Design the outer forearm of an arm prosthesis, worn under a sleeve. Distances run from the wrist joint toward the elbow; heights count from the forearm's axis.

- Wrist end: a coupling ring, 50 mm across, lies from 42.3 to 60 and is bonded in.
- Battery, 52 x 40 x 20, from 68 to 120, in foam squeezed to 1.35. It goes in from the elbow end, and the limb socket's end, at 124, then keeps it there through a foam pad.
- Charging receptacle on top at 95: body 16 across and 8 deep, flange 20 x 1.5.
- A limb socket slides in from the elbow end. It is 62 wide at 172 and 78 at 212, and its 4 mm flange meets your rim at 210. Two collars on it, from 132 to 135 and from 202 to 210, bear on your inside with 0.15 mm of play. Four M3 screws at 187, heights -1.5 and -13.5, enter its bosses 37.6 from the middle on each side.
- Two electrodes at 157 have their backs at heights 27 and -40. Pads of 3 mm, squeezed to 2, must press them inward.

The hand pushes with 500 N, pulls with 152 N, and hangs 152 N at 105 mm beyond the wrist. Limb shapes differ. 150 a year.

Since limb shapes differ, I sinter it in PA12 and lacquer it: no mould, and the inner features cost nothing extra.

The wall is 2.5 mm, except round the ring. The hung load bends it most at the limb socket's front collar, 152 N x 238 mm = 36 N m, about 4 MPa in a tube some 73 mm across; from there to the rear collar the bending dies away. The 500 N push spreads over roughly 660 mm² of rim, 0.8 MPa.

The wrist end is solid up to 62 mm and bored to 50.5 for the ring, which bears on a shoulder. Behind it a 44 mm opening lets the leads through. The ring is bonded in, over some 2700 mm²: the pull puts 0.06 MPa on the bond, and the hung load, 152 N x 156 mm = 24 N m, about 0.7 MPa. The bore leaves a wall of only 1.75 mm at the top and 2.25 mm at the bottom; the hung load gives at most 25 N m there, about 4 MPa. Rails with 1.5 mm lips hold the battery at its sides and front, and stay open to the rear so that it slides in.

The receptacle sits in a 25 mm boss with a 2.5 mm ledge under its flange. Flat seats at heights 29 and -42 back the electrodes' pads, each with a ramp on the elbow side, so that the pads ride up as the limb socket goes in. The screws' button heads, 1.65 mm high, sit in 6.8 mm counterbores about 0.9 mm deep, and stand out by some 0.8 mm under the sleeve.

CAD program (CadQuery, mm):

```python
"""Outer socket. The forearm, under the sleeve.

X runs from the wrist joint toward the hand, so that distances toward the elbow are negative; Z is the height over the forearm's axis.
"""

import math
import cadquery as cq

FAR = 60  # past any skin
PRINT_PLAY = 0.25
CLEAR = {1.6: 1.8, 2: 2.4, 2.5: 2.9, 3: 3.4, 4: 4.5}
SOCKET_ROWS = [(-210, -42, 42, -50, 34, 2.2, -8), (-170, -40, 40, -48, 33, 2.2, -7), (-120, -35, 35, -41.5, 31, 2.2, -4), (-70, -31, 31, -30.5, 27.5, 2.3, -1), (-42.6, -30, 30, -27.5, 27, 2.3, 0)]
PIVOT_WELL = 6.8
RING_D = 50
RING_X = (-60, -42.3)
SOCKET_WALL = 2.5
BATTERY_X = (-120, -68)
BATTERY_W = 40
BATTERY_H = 20
FOAM = 1.35
ELECTRODE = (27, 18, 10)
ELECTRODE_X = -157
ELECTRODE_ZS = (17, -30)
CUSHION = (20, 10, 2)
LINER_SCREWS, LINER_BOSS_Y, LINER_SCREW_SEAT = [(-187, -1.5), (-187, -13.5)], 37.6, 39.8  # on each side; a pull of 152 N puts 13 MPa on each threaded insert in the limb socket's bosses
RECEPTACLE_X = -95
RECEPTACLE_SEAT = 27.4
RECEPTACLE_D = 16
RECEPTACLE_FLANGE = (20, 1.5)
RECEPTACLE_BOSS = (25, 2.5)  # across, and the ledge under the flange


def section(x, y0, y1, z0, z1, n, mid):
    """The outline across X at x: y0 to y1 wide at height mid, z0 to z1 high. n: 2 an ellipse, 3 full, 6 nearly square."""
    y, half, edges = (y0 + y1) / 2, (y1 - y0) / 2, []
    for high in (z1 - mid, z0 - mid):
        turns = [k * math.pi / 400 for k in range(401)]
        rise = [abs(math.sin(t)) ** (2 / n) if 0 < k < 400 else 0 for k, t in enumerate(turns)]
        fine = [cq.Vector(x, y + half * math.copysign(abs(math.cos(t)) ** (2 / n), math.cos(t)), mid + high * r) for t, r in zip(turns, rise)]
        run = [0]
        for a, b in zip(fine, fine[1:]):
            run.append(run[-1] + (b - a).Length)
        points = [fine[0]]
        for k in range(1, 12):
            s = run[-1] * k / 12
            i = max(j for j, length in enumerate(run) if length <= s)
            points.append(fine[i] + (fine[i + 1] - fine[i]) * ((s - run[i]) / (run[i + 1] - run[i])))
        points.append(fine[-1])
        ways = [cq.Vector(0, 0, way * high).normalized() * (run[-1] / 12) for way in (1, -1)]
        edges.append(cq.Edge.makeSpline(points, tangents=ways, parameters=list(range(13)), scale=False))
    return cq.Wire.assembleEdges(edges)


def even(rows):
    """Rows at even steps, on curves that pass through the given ones and never overshoot them: a loft through uneven sections bulges."""
    steps = [math.hypot(b[0] - a[0], max(abs(v - u) for u, v in zip(a[1:5], b[1:5]))) for a, b in zip(rows, rows[1:])]
    rates = [[(v - u) / h for u, v in zip(a, b)] for a, b, h in zip(rows, rows[1:], steps)]
    slopes = [rates[0], *([2 * p * q / (p + q) if p * q > 0 else 0 for p, q in zip(a, b)] for a, b in zip(rates, rates[1:])), rates[-1]]
    out, count = [], min(max(round(sum(steps) / 15), 20), 40)
    for i in range(count):
        s, k = i * sum(steps) / (count - 1), 0
        while k < len(steps) - 1 and s > steps[k]:
            s, k = s - steps[k], k + 1
        t, h = s / steps[k], steps[k]
        out.append([(1 + 2 * t) * (1 - t) ** 2 * a + t * (1 - t) ** 2 * h * p + t * t * (3 - 2 * t) * b + t * t * (t - 1) * h * q for a, b, p, q in zip(rows[k], rows[k + 1], slopes[k], slopes[k + 1])])
    return out


def body(rows, wall=0.0):
    """A smooth solid along X through the rows. With wall: the room inside, which runs past the open ends."""
    if wall:
        slopes = []
        for k in range(len(rows)):
            a, b = rows[max(k - 1, 0)], rows[min(k + 1, len(rows) - 1)]
            slopes.append([(v - u) / (b[0] - a[0]) for u, v in zip(a, b)])
        rows = [(r[0], *(r[i] + wall * math.hypot(1, slope[i]) * (1 if i % 2 else -1) for i in range(1, 5)), *r[5:]) for r, slope in zip(rows, slopes)]
        first, *rest, last = rows
        rows = [(first[0] - 1, *first[1:]), *rest, (last[0] + 1, *last[1:])]
    return cq.Workplane(obj=cq.Solid.makeLoft([section(*row) for row in even(rows)]))


def block(xs, ys, zs):
    spans = (xs, ys, zs)
    return cq.Workplane("XY").box(*(abs(b - a) for a, b in spans)).translate(tuple(sum(span) / 2 for span in spans))


def both(half):
    return -half, half


def about(middle, half):
    return middle - half, middle + half


def grown(span, by):
    return span[0] - by, span[1] + by


room = (
    body(SOCKET_ROWS, SOCKET_WALL)
    .cut(block((RING_X[0] - 2, 0), both(FAR), both(FAR)))
    .cut(cq.Workplane("XY", origin=(RECEPTACLE_X, 0, RECEPTACLE_SEAT - RECEPTACLE_BOSS[1])).circle(RECEPTACLE_BOSS[0] / 2).extrude(FAR))
)
for hand in (-1, 1):  # rails for the battery
    room = room.cut(block((BATTERY_X[0] + 4, BATTERY_X[1] + FOAM + 1.5), (hand * (BATTERY_W / 2 - 3), hand * FAR), both(BATTERY_H / 2 + FOAM + 1.5)))
for hand, z in zip((1, -1), ELECTRODE_ZS):  # seats for the electrodes' cushions
    back = z + hand * (ELECTRODE[2] + CUSHION[2])
    rear, front = about(ELECTRODE_X, CUSHION[0] / 2)
    seat = (
        cq.Workplane("XZ")
        .polyline([(rear - 15, back + hand * 5), (rear, back), (front, back), (front, back + hand * 5)])
        .close()
        .extrude(CUSHION[1] / 2 + 0.5, both=True)
    )
    room = room.cut(seat)

socket = (
    body(SOCKET_ROWS)
    .cut(room)
    .cut(block(grown(BATTERY_X, FOAM), both(BATTERY_W / 2 + FOAM), both(BATTERY_H / 2 + FOAM)))
    .cut(block(BATTERY_X, both(BATTERY_W / 2 + 7), both(BATTERY_H / 2 - 3)))
    .cut(cq.Workplane("YZ", origin=(RING_X[0], 0, 0)).circle(RING_D / 2 + PRINT_PLAY).extrude(FAR))
    .cut(cq.Workplane("YZ", origin=(RING_X[0] - 3, 0, 0)).circle((RING_D - 6) / 2).extrude(FAR))
    .cut(cq.Workplane("XY", origin=(RECEPTACLE_X, 0, BATTERY_H)).circle(RECEPTACLE_D / 2 + PRINT_PLAY).extrude(FAR))
    .cut(cq.Workplane("XY", origin=(RECEPTACLE_X, 0, RECEPTACLE_SEAT)).circle(RECEPTACLE_FLANGE[0] / 2 + PRINT_PLAY).extrude(FAR))
)
for hand in (1, -1):
    bosses = cq.Workplane("XZ", origin=(0, hand * LINER_BOSS_Y, 0)).pushPoints(LINER_SCREWS).circle(5).extrude(-hand * (LINER_SCREW_SEAT - LINER_BOSS_Y))
    holes = cq.Workplane("XZ").pushPoints(LINER_SCREWS).circle(CLEAR[3] / 2).extrude(-hand * FAR)
    wells = cq.Workplane("XZ", origin=(0, hand * LINER_SCREW_SEAT, 0)).pushPoints(LINER_SCREWS).circle(PIVOT_WELL / 2).extrude(-hand * FAR)
    socket = socket.union(bosses).cut(holes).cut(wells)

result = socket
```
